Design the rigid core of a 178 mm polishing pad. It links a threaded insert to a foam cushion. Heights are from the spindle collar's lower face, where the insert seats.
- Insert: steel hexagon, 24 mm across flats, from 0 down to -23.5, blind at its lower end. It must neither turn nor pull out.
- Spindle collar: 20 mm across, standing above 0.
- Above: the tool's fixed neck, 39 mm across, ends at +7.
- Below: bonded foam, 178 mm across, lower face at -36.5. No hard part may reach the paint at the rim.
- Turns at up to 3,500 rpm and must run true.
- Loads: 150 N upward at 70 mm radius; 4 Nm of torque.
- Wet compound and wax.
- 100,000 a year.

Glass-filled nylon (PA6-GF30) is moulded round the insert, so the hexagon takes the torque by its shape. Plastic closes over both ends of the insert. The upper lip is 2.5 mm thick, leaves 4.5 mm below the fixed neck, and clears the collar by about 0.4 mm all round.

The edge load bends the plate most at its hub. The plate is therefore 4 mm thick there and 2 mm at the rim, with 24 ribs underneath. The ribs are deepest beside the hub and run out towards the rim, where the bending is least. They sit inside the foam and leave 5 mm of it under their deepest part. The strength at 150 N is to be tested.

The plate is 164 mm across, so 7 mm of foam stands out all round to guard the paint. The hub's underside is cored out between twelve short ribs to avoid a thick lump. Feeding the mould at the centre fills it evenly all round, which helps the plate run true.

CAD program (CadQuery, mm):

```python
"""Pad plate. Z points up; the spindle collar's lower face, the brief's 0, is at z = 37.5 here."""

import math

import cadquery as cq

DRAFT = 0.7
PLATE_D, PLATE_Z, PLATE_T = 164, 13, 2
HUB_D, HUB_TOP, CONE_D, CONE_TOP = 31.5, 40, 51, 24
INSERT_AF = 24
INSERT_Z = 14
INSERT_L = 23.5
PLATE_BELLY, PLATE_RIBS, PLATE_RIB_T, PLATE_RIB_Z = 11, 24, 2.4, 6  # the plate thickens toward its hub, and is ribbed underneath
COLLAR_D = 20


def turned(profile):
    """A profile of (radius, z), revolved about Z."""
    return cq.Workplane("XZ").polyline(profile).close().revolve(360, (0, 0, 0), (0, 1, 0))


def drafted(length, width, height, draft):
    """A block on XY whose sides lean outward going up, and inward going down."""
    grow = 2 * height * math.tan(math.radians(draft))
    return (
        cq.Workplane("XY")
        .rect(length, width)
        .workplane(offset=height)
        .rect(length + grow, width + grow)
        .loft(ruled=True)
    )


def around(body, radius, count):
    """Copies of a body, evenly spaced and turned about Z."""
    shape = body.val()
    return cq.Workplane("XY").polarArray(radius, 0, 360, count).eachpoint(lambda place: shape.moved(place))


def plate_ribs():
    """Ribs under the plate, in the foam: they rise from the hub's cone to the rim."""
    length = PLATE_D / 2 - CONE_D / 2 - 2
    rib = (
        drafted(length, PLATE_RIB_T + 0.2, PLATE_RIB_Z - PLATE_Z - 0.5, 1)
        .translate((CONE_D / 2 - 2 + length / 2, 0, PLATE_Z + 0.5))
        .intersect(turned([(0, PLATE_RIB_Z), (CONE_D / 2 + 10, PLATE_RIB_Z), (PLATE_D / 2 - 5, PLATE_Z + 0.2), (PLATE_D / 2 - 5, HUB_TOP), (0, HUB_TOP)]))
    )
    return around(rib, 0, PLATE_RIBS)


r, top, cone = PLATE_D / 2, PLATE_Z + PLATE_T, CONE_D / 2
pocket_ribs = around(
    drafted(14, PLATE_RIB_T - 0.2, 13, DRAFT).translate((0, 0, PLATE_RIB_Z)), cone - 8, PLATE_RIBS // 2
)
pockets = turned([(2.2, PLATE_RIB_Z), (cone - 2.8, PLATE_RIB_Z), (cone - 3.1, 12.4), (17.2, 17.4), (15.9, 17.4), (15.7, PLATE_BELLY), (2.4, PLATE_BELLY)]).cut(pocket_ribs)

insert = (
    cq.Workplane("XY", origin=(0, 0, INSERT_Z))
    .polygon(6, INSERT_AF / math.cos(math.pi / 6))
    .extrude(INSERT_L)
)

result = (
    turned([(0, PLATE_RIB_Z), (cone - 0.2, PLATE_RIB_Z), (cone, PLATE_BELLY), (r, PLATE_Z), (r - 0.05, top - 0.7), (r - 0.8, top), (cone, top),
            (HUB_D / 2 + 0.1, CONE_TOP), (HUB_D / 2 - 0.1, HUB_TOP), (COLLAR_D / 2 + 0.5, HUB_TOP), (COLLAR_D / 2 + 0.4, INSERT_Z + INSERT_L), (0, INSERT_Z + INSERT_L)])
    .union(plate_ribs())
    .cut(pockets)
    .cut(insert)
)
```
